Two opposed gripper jaws roll along this rail. Datum: centre of its underside, X along the travel.
- Block below: 38 x 23.5 mm, M2.5 threads at (±13.5, ±8.75), 2 mm dowels at (0, ±8.5) standing up 2.5 mm.
- Each jaw: foot 8 mm wide, underside at Z 4.0, on two rows of 2.5 mm balls at Y ±4.5, Z 6.0.
- Drive pins, 3 mm, come up at Y 0 and travel from X ±10.5 to ±13.5. They must stop at ±10.5.
- Pinion on the axis: 7.4 mm across up to Z 0.2, then a 4.97 mm journal up to Z 2.2 that needs a bearing against 130 N sideways.
- Jaws must stay in when the rail is lifted off. Each has a slot underneath, 2 mm wide, 1.3 mm deep, X 2.5 to 7.5 when closed.
- Tilt per jaw: 0.75 N m, rarely 2.5.
- Dry indoor use; 600 a year.

Small balls under a tilting load need hard grooves, so the rail is 420 stainless, milled soft, hardened right through in a vacuum furnace to 55 HRC and ground. Induction at the raceways alone would overheat the lip above each groove, 0.55 mm thick at its edge, and the 0.5 mm wall between groove and screw counterbore. The 10 mm channel is open at both ends, which lets the wheel run through.

Each groove is a pointed arch of 1.35 mm radius. It touches the ball at 45 degrees above and below, so one row resists lift as well as push. A 1 mm wide root gives the wheel run-out and holds grease.

The rail is 7.7 mm high with a 3.9 mm deep channel. A relief 8 mm wide and 0.5 mm deep underneath clears the pinion's teeth by 0.3 mm. In it sits the ground 5 H7 journal seat, placed from the dowel holes, with 0.9 mm left above its drill hole. The pin slots end at X 9, which stops a 3 mm pin at 10.5. An M1.6 screw from below stands up into each jaw's slot.

The part in CadQuery (millimetres):

```python
"""Guide rail."""

import math
import cadquery as cq


class Bore:
    def __init__(self, d, depth, drill, drill_depth, mouth, point=140):
        self.d, self.depth = d, depth
        self.drill, self.drill_depth = drill, drill_depth
        self.mouth, self.point = mouth, point


WIDTH, THICK = 38, 23.5
LEAD_IN = 0.3
RAIL_H = 7.7
LOOSE_DOWEL = Bore(2.03, 3, 1.9, 3.6, 2.6)  # slip fit, with room for 0.02 of pitch error
SCREW_CLEAR = 2.9
HEAD_BORE = 4.8
HEAD_DEPTH = 2.7
RAIL_SCREWS = [(sx * 13.5, sy * 8.75) for sx, sy in ((-1, -1), (1, -1), (1, 1), (-1, 1))]
RAIL_DOWELS = [(0, -8.5), (0, 8.5)]
JOURNAL_SEAT = Bore(5, 1.9, 4.8, 2.4, 5.6, 180)  # ground, under the rail; it carries the pinion when one jaw alone meets the part
PIN_D = 3
PIN_X = 10.5
CHANNEL_W, CHANNEL_DEPTH = 10, 3.9
UNDERCUT_W, UNDERCUT_DEPTH = 8, 0.5
LINE_Z, LINE_W, LINE_DEPTH = 3.9, 0.6, 0.2  # the fine groove along each side
RAIL_EDGE, RAIL_CORNER = 0.2, 0.3
BALL_D, BALL_Y, BALL_DROP = 2.5, 4.5, 1.7  # drop: below the rail's top
PIN_SLOT_W, PIN_SLOT_L = 3.5, 6.5
PIN_SLOT_X = PIN_X - PIN_D / 2 + PIN_SLOT_L / 2  # its inner end is the closing stop
RACE_R = 1.35
RACE_OFFSET = (RACE_R - BALL_D / 2) / math.sqrt(2)  # of a flank's centre from the ball's, across and upright
RACE_ROOT_W, RACE_ROOT_REACH = 1, 1.35  # run-out for the wheel and store of grease; reach: from the ball's centre
RACE_MOUTH = BALL_D + 2 * LEAD_IN
STOP_X = 6.5
STOP_HEAD_BORE = 3.3
STOP_HEAD_DEPTH = 2
STOP_SCREWS = [(STOP_X, 0), (-STOP_X, 0)]
SMALL_SCREW_D = 1.6


def blind_hole(hole):
    """The room of a drilled and then tapped or reamed hole: mouth at the origin, running to -Z."""
    r, pilot, mouth = hole.d / 2, hole.drill / 2, hole.mouth / 2
    tip = pilot / math.tan(math.radians(hole.point / 2))
    return (
        cq.Workplane("XZ")
        .polyline([(0, 0), (0, -hole.drill_depth - tip), (pilot, -hole.drill_depth), (pilot, -hole.depth),
                   (r, -hole.depth), (r, r - mouth), (mouth, 0)])
        .close()
        .revolve(360, (0, 0, 0), (0, 1, 0))
    )


def underneath(tool, x, y, z=0):
    return tool.rotate((0, 0, 0), (1, 0, 0), 180).translate((x, y, z))


def groove(points, width, height):
    """Rectangular grooves along the whole rail, centred on points in YZ."""
    return cq.Workplane("YZ").pushPoints(points).rect(width, height).extrude(WIDTH / 2, both=True)


def race(y, z):
    """The room of a row of balls, half in the rail and half in the jaw: four arched flanks, which each touch the ball."""
    tip = math.sqrt(RACE_R**2 - RACE_OFFSET**2) - RACE_OFFSET
    touch = BALL_D / 2 / math.sqrt(2)
    return (
        cq.Workplane("YZ", origin=(0, y, z))
        .moveTo(tip, 0)
        .threePointArc((touch, touch), (0, tip))
        .threePointArc((-touch, touch), (-tip, 0))
        .threePointArc((-touch, -touch), (0, -tip))
        .threePointArc((touch, -touch), (tip, 0))
        .close()
        .extrude(WIDTH / 2, both=True)
    )


ball_z = RAIL_H - BALL_DROP
line_y = (THICK - LINE_DEPTH) / 2

rail = (
    cq.Workplane("XY")
    .rect(WIDTH, THICK)
    .extrude(RAIL_H)
    .edges("|Z")
    .chamfer(RAIL_CORNER)
    .faces(">Z")
    .edges()
    .chamfer(RAIL_EDGE)
    .cut(groove([(0, RAIL_H - CHANNEL_DEPTH / 2)], CHANNEL_W, CHANNEL_DEPTH))
    .cut(groove([(-BALL_Y, ball_z), (BALL_Y, ball_z)], 2 * RACE_ROOT_REACH, RACE_ROOT_W))
    .cut(groove([(0, UNDERCUT_DEPTH / 2)], UNDERCUT_W, UNDERCUT_DEPTH))
    .cut(groove([(-line_y, LINE_Z), (line_y, LINE_Z)], LINE_DEPTH, LINE_W))
)

for y in (-BALL_Y, BALL_Y):
    rail = rail.cut(race(y, ball_z))
    # both ends of the raceway
    for x, inward in ((-WIDTH / 2, 1), (WIDTH / 2, -1)):
        mouth = cq.Solid.makeCone(
            RACE_MOUTH / 2, 0, RACE_MOUTH / 2, cq.Vector(x, y, ball_z), cq.Vector(inward, 0, 0)
        )
        rail = rail.cut(cq.Workplane(obj=mouth))

# slots for the drive pins
rail = rail.cut(
    cq.Workplane("XY")
    .pushPoints([(-PIN_SLOT_X, 0), (PIN_SLOT_X, 0)])
    .slot2D(PIN_SLOT_L, PIN_SLOT_W)
    .extrude(RAIL_H)
)

rail = (
    rail.faces(">Z")
    .workplane(origin=(0, 0, RAIL_H))
    .pushPoints(RAIL_SCREWS)
    .cboreHole(SCREW_CLEAR, HEAD_BORE, HEAD_DEPTH)
    .faces("<Z")
    .workplane(origin=(0, 0, 0))
    .pushPoints(STOP_SCREWS)
    .cboreHole(SMALL_SCREW_D, STOP_HEAD_BORE, STOP_HEAD_DEPTH)
)

for x, y in RAIL_DOWELS:
    rail = rail.cut(underneath(blind_hole(LOOSE_DOWEL), x, y))
rail = rail.cut(underneath(blind_hole(JOURNAL_SEAT), 0, 0, UNDERCUT_DEPTH))

result = rail
```
